This shaft lets a 300 Nm nutrunner roll about an arm's wrist and locks it at 0 and ±90 degrees. Datum: the wrist block's front face, x rearwards.

- In front: the tool holder's 12 mm steel plate, with a 20 mm centring bore, and a friction ring (82/62 mm, 3 mm thick) against the block.
- Bush, 55 mm bore: x = 0 to 20. Bearing 6006, 30 mm bore: x = 121 to 134.
- Block bored 57 mm to x = 57, then 45 mm.
- Index bolt: 20 mm pin from one side at x = 38, entering 12 mm deep.
- A brass pad, hollowed to a 44 mm diameter, presses at x = 69.
- Behind the bearing: a 4.5 mm seat, disc springs (28.5 mm bore, 20.3 mm stacked) and an M28 x 1.5 nut, 7 mm thick. They pull with 1,600 N.

As the ring wears, the shaft moves back up to 1.5 mm. 20 a year.

All 300 Nm enter at the flange and leave through the index bolt, so the shaft is thickest between them: 54.96 mm, running in the bush and on to x = 55. It then steps to 44 mm for the brass pad, 29.99 mm for the bearing and 28 mm for springs and nut. The 44 mm part stops 2 mm short of the bearing, to leave room for wear.

On the bolt the torque is about 14 kN, along a line of contact only 9 mm long: of the pin's 12 mm, the shaft's curve takes 2 at the slot's edge and the chamfer on the pin's tip 1. Hence 42CrMo4, turned, with three milled slots induction-hardened and the seats ground. The slots are 20.1 mm wide, to fit the pin across, but 24 mm long, so the shaft can move 2 mm each way. Their floors have a 1 mm radius.

The 82 mm flange backs the friction ring. A 20 mm spigot centres the holder, four M8 screws hold it, and two 8 mm dowels at 32 mm radius carry the torque: 4.7 kN each.

The model, in build123d:

```python
"""Roll shaft. Its z runs rearwards along the wrist, with the block's front face (x = 0) at z = -222. Three hardened slots take the index bolt, on which 300 Nm are 14 kN: 45 MPa of shear and 145 of bending.
They fit it only across, and leave it 2 mm each way along the shaft, for the drag ring's thickness, glue and wear."""

import math
from build123d import *

lead_in = 0.5
pin_play = 0.01
dowel_d = 8
dowel_tight = dowel_d - 0.02
undercut = (1.6, 0.3, 4)
deck = 1000
bearing_6006 = (30, 55, 13)
wrist_block_x = (-222, -74)
roll_d, roll_flange_d, roll_flange_x, roll_screws, roll_spigot = 44, 82, (-238, -225), 46, 20
roll_bush = (55, 60, 20)
roll_dowels = [(-32, 0), (32, 0)]
roll_step_x = -167
drag_wear = 1.5
disc_spring, disc_springs = (56, 28.5, 1.5, 2.9), 7  # DIN 2093 C 56: outside, bore, thickness and fitted height, 3.45 when free; stacked in series
spring_room, spring_seat_t, drag_nut = (64, 14), 4.5, (28, 42, 7)  # the recess for the springs, and the nut that sets them, DIN 70852 M28 x 1.5
index_x = -184
index_d = 20
index_depth = 12
UP = (0, 0, 1)
SIDES = (-1, 1)


def outline(*corners):
    """A face through corners (x, y), or (x, y, radius) where they are rounded."""
    points, ends = [Vector(c[0], c[1]) for c in corners], []
    with BuildSketch() as sketch:
        with BuildLine():
            for k, corner in enumerate(corners):
                here = points[k]
                if len(corner) == 2:
                    ends.append((here, here))
                    continue
                back, on = (points[k - 1] - here).normalized(), (points[(k + 1) % len(points)] - here).normalized()
                half = math.acos(back.dot(on)) / 2
                leg = corner[2] / math.tan(half)
                ends.append((here + back * leg, here + on * leg))
                ThreePointArc(ends[-1][0], here + (back + on).normalized() * (corner[2] / math.sin(half) - corner[2]), ends[-1][1])
            for (_, a), (b, _) in zip(ends, ends[1:] + ends[:1]):
                if (b - a).length > 1e-6:
                    Line(a, b)
        make_face()
    return sketch.sketch


def grid(w, h, x=0, y=0):
    return [(x + i * w / 2, y + j * h / 2) for i in SIDES for j in SIDES]


def polar(r, angle):
    return r * math.cos(math.radians(angle)), r * math.sin(math.radians(angle))


def through(d, points=((0, 0),)):
    with Locations(*points):
        Hole(d / 2, deck)


def spun(*corners, on=Plane.XY, mode=Mode.ADD):
    """Revolves a half section (r, z) about the plane's normal."""
    revolve(on * (Plane.XZ * outline(*corners)), Axis(on.origin, on.z_dir), mode=mode)


def contour(z, steps, bore=False):
    """One side of a turned section as (r, z), from steps (diameter, up to z), with a lead-in on every edge. A step (d, z, d at its end) is a cone."""
    points, sign = [], 1 if bore else -1
    for k, (d, top, *cone) in enumerate(steps):
        before = steps[k - 1][-1 if len(steps[k - 1]) == 3 else 0] if k else None
        after = steps[k + 1][0] if k + 1 < len(steps) else None
        proud = lambda other: d and not cone and (other is None or sign * (other - d) >= 2 * lead_in)
        land = lambda other: other / 2 if other and abs(other - d) < 2.1 * lead_in else d / 2 + sign * lead_in
        points += [(land(before), z), (d / 2, z + lead_in)] if proud(before) else [(d / 2, z)]
        points += [(d / 2, top - lead_in), (land(after), top)] if proud(after) else [((cone or [d])[0] / 2, top)]
        z = top
    return [p for k, p in enumerate(points) if not k or p != points[k - 1]]


def shoulder_root(d, z, way, depth):
    """The rounded corner of a shoulder at z, from the shoulder on along the diameter d, which runs up (1) or down (-1) and is undercut so deep."""
    radius, _, width = undercut
    run_out = [(d / 2 - depth, z + way * (width - depth / math.tan(math.radians(15)))), (d / 2, z + way * width)] if depth else []
    return [(d / 2 - depth, z, radius), *run_out]


def turned(section, roots=()):
    """section: the lowest z, the outside's steps and the bore's steps."""
    z, outside, inside = section
    corners = {(d / 2, level): shoulder_root(d, level, way, depth)[::way] for d, level, way, depth in roots}
    spun(*[p for corner in contour(z, outside) for p in corners.get(corner, [corner])], *reversed(contour(z, inside or [(0, outside[-1][1])], bore=True)))


roll_bearing_x = wrist_block_x[1] - spring_room[1]
roll_journals = (roll_bush[0] - 0.04, bearing_6006[0] - pin_play)
spring_stack_x = roll_bearing_x + spring_seat_t
drag_nut_x = spring_stack_x + disc_springs * disc_spring[3]
roll_thread = (drag_nut_x - 5, drag_nut_x + drag_nut[2] + 2)
roll_shaft_section = (roll_flange_x[0] - 4, [(roll_spigot - 0.05, roll_flange_x[0]), (roll_flange_d, roll_flange_x[1]), (roll_journals[0], roll_step_x),
                                             (roll_d, roll_bearing_x - bearing_6006[2] - drag_wear - 0.5), (roll_journals[1], spring_stack_x - drag_wear), (drag_nut[0], roll_thread[1])], None)
index_angles, index_slot_l, index_slot_depth = (-90, 0, 90), index_d + 2 * (drag_wear + 0.5), index_depth + 2
index_slot_w, index_slot_r = index_d + 0.1, 1  # hardened after milling, with a radius round the floor

with BuildPart() as part:
    turned(roll_shaft_section)
    through(8, grid(roll_screws, roll_screws))
    through(dowel_tight, roll_dowels)
    for angle in index_angles:
        mouth = Plane((*polar(roll_bush[0] / 2, angle), index_x), x_dir=UP, z_dir=(*polar(1, angle), 0))
        with BuildSketch(mouth):
            SlotOverall(index_slot_l, index_slot_w)
        extrude(amount=-index_slot_depth, mode=Mode.SUBTRACT)
        fillet(part.faces().sort_by_distance(mouth.offset(-index_slot_depth).origin)[0].edges(), index_slot_r)

result = part.part
```
